The hollow pedestal under a robot's camera head needs a removable cover at its back, for reaching the plugs inside. These are sealed, so splashes do no harm, but fingers and driving rain should stay out.

The cover lands on a flat, 5 mm thick frame with a cross-shaped outline. Its outside corners have a 3 mm radius, and the four at the arm roots 1 mm. From the middle of the bottom edge: the body is ±75 mm wide and 140 high, with arms out to ±147 between 53 and 103 mm up. The opening is ±53 mm wide from 22 to 118 mm up, and reaches ±125 between 63 and 93. The frame has M4 threads at (±61, 17), (±61, 118) and (±134, 78).

Allow for someone leaning on it with 100 N. The pedestal shows, so the cover should match its edges. We build 200 a year.

A flat plate is enough here. I use 2 mm 5052-H32, laser-cut to the frame's own cross outline, so its edge runs flush with the pedestal and laps the frame by at least 10 mm all round. No fold is needed.

For 100 N on the middle of a panel 106 mm across, 0.0116·F·a²/D gives about 0.3 mm of deflection. That won't reach the plugs, and a thicker plate would only add weight.

The six 4.5 mm holes match the frame's threads. Four hold the body and one holds the end of each arm, which would otherwise be free to lift.

Outside corners have a 3 mm radius. The four at the arm roots have 1 mm. The outline is broken by 0.3 mm on both faces, because powder coat pulls thin on a sharp laser edge and this panel is handled at each service.

CAD program (build123d, mm):

```python
"""Pedestal cover."""

from collections import namedtuple
from build123d import *

PED_W = 150
PED_H = 140
PED_R = 3
WING_Y = 147
WING_Z = 53
WING_H = 50
PED_COVER_T = 2
PITCH = {3: 0.5, 4: 0.7, 5: 0.8, 6: 1, 8: 1.25}
CLEAR = {3: 3.4, 4: 4.5, 5: 5.5, 6: 6.6, 8: 9, 12: 12.5}
EDGE_BREAK = 0.3  # chamfer on the outline, on both faces; the holes stay square
Holes = namedtuple("Holes", "kind d depth places")  # kind: cut (with the outline), drill, well (blind), ream, spot (flat floor), sunk, tap, blind (tap)
HIGH = (Align.CENTER, Align.CENTER, Align.MAX)
SIDES = (-1, 1)


def sunk(places, depth):
    return [p * Pos(0, 0, -depth) for p in places]


PED_COVER_HOLES = [Pos(s * x, y) for s in SIDES for x, y in ((61, 17), (61, 118), (134, WING_Z + WING_H / 2))]


def drill(holes):
    """Sinks the holes into the part being built. Threads stand at their major diameter."""
    for kind, d, depth, places in holes:
        with Locations(*places):
            Cylinder((CLEAR[d] if kind == "sunk" else d) / 2, depth, align=HIGH, mode=Mode.SUBTRACT)
            if kind == "blind":
                Cylinder((d - PITCH[d]) / 2, depth + 3 * PITCH[d], align=HIGH, mode=Mode.SUBTRACT)
            if kind == "sunk":
                with Locations((0, 0, 1)):
                    Cone(d / 2, 1.12 * d + 1, 0.62 * d + 1, align=HIGH, mode=Mode.SUBTRACT)


def outline(points, radius=0):
    """A polygon with all corners rounded, or those that a dictionary names by their number."""
    with BuildSketch() as sketch:
        with BuildLine():
            Polyline(*points, close=True)
        make_face()
        radii = radius if isinstance(radius, dict) else dict.fromkeys(range(len(points)), radius)
        for k, r in radii.items():
            if r:
                fillet(sketch.vertices().sort_by_distance((*points[k], 0))[0], r)
    return sketch.sketch


def pad(sketch, z0, z1, plane=Plane.XY, mode=Mode.ADD):
    extrude(plane.offset(z0) * sketch, z1 - z0, dir=plane.z_dir, mode=mode)


def prism(sketch, z0, z1, holes=(), plane=Plane.XY):
    with BuildPart() as piece:
        pad(sketch, z0, z1, plane)
        drill(holes)
    return piece.part


def cross(inset=0, side=0):
    x, wing, z0, z1 = PED_W / 2 - inset, WING_Y - inset, WING_Z + side, WING_Z + WING_H - side
    half = [(x, inset), (x, z0), (wing, z0), (wing, z1), (x, z1), (x, PED_H - inset)]
    return outline(half + [(-a, b) for a, b in reversed(half)], {k: 1 if k in (1, 4, 7, 10) and not inset else PED_R for k in range(12)})


def pedestal_cover_blank():
    return prism(cross(), 0, PED_COVER_T, [Holes("cut", CLEAR[4], PED_COVER_T, sunk(PED_COVER_HOLES, -PED_COVER_T))])


blank = pedestal_cover_blank()
t = PED_COVER_T
covered = lambda point: False

with BuildPart() as panel:
    add(blank)
    normals = {}
    for face in panel.faces():
        for edge in face.edges():
            normals.setdefault(edge, []).append(face.normal_at(edge @ 0.5))
    square = [e for e, n in normals.items() if n[0].dot(n[-1]) < 0.5 and abs(e.length - t) > 0.01]
    chamfer([e for e in square if not e.is_closed and not covered(e @ 0.5)], EDGE_BREAK)

result = panel.part
```
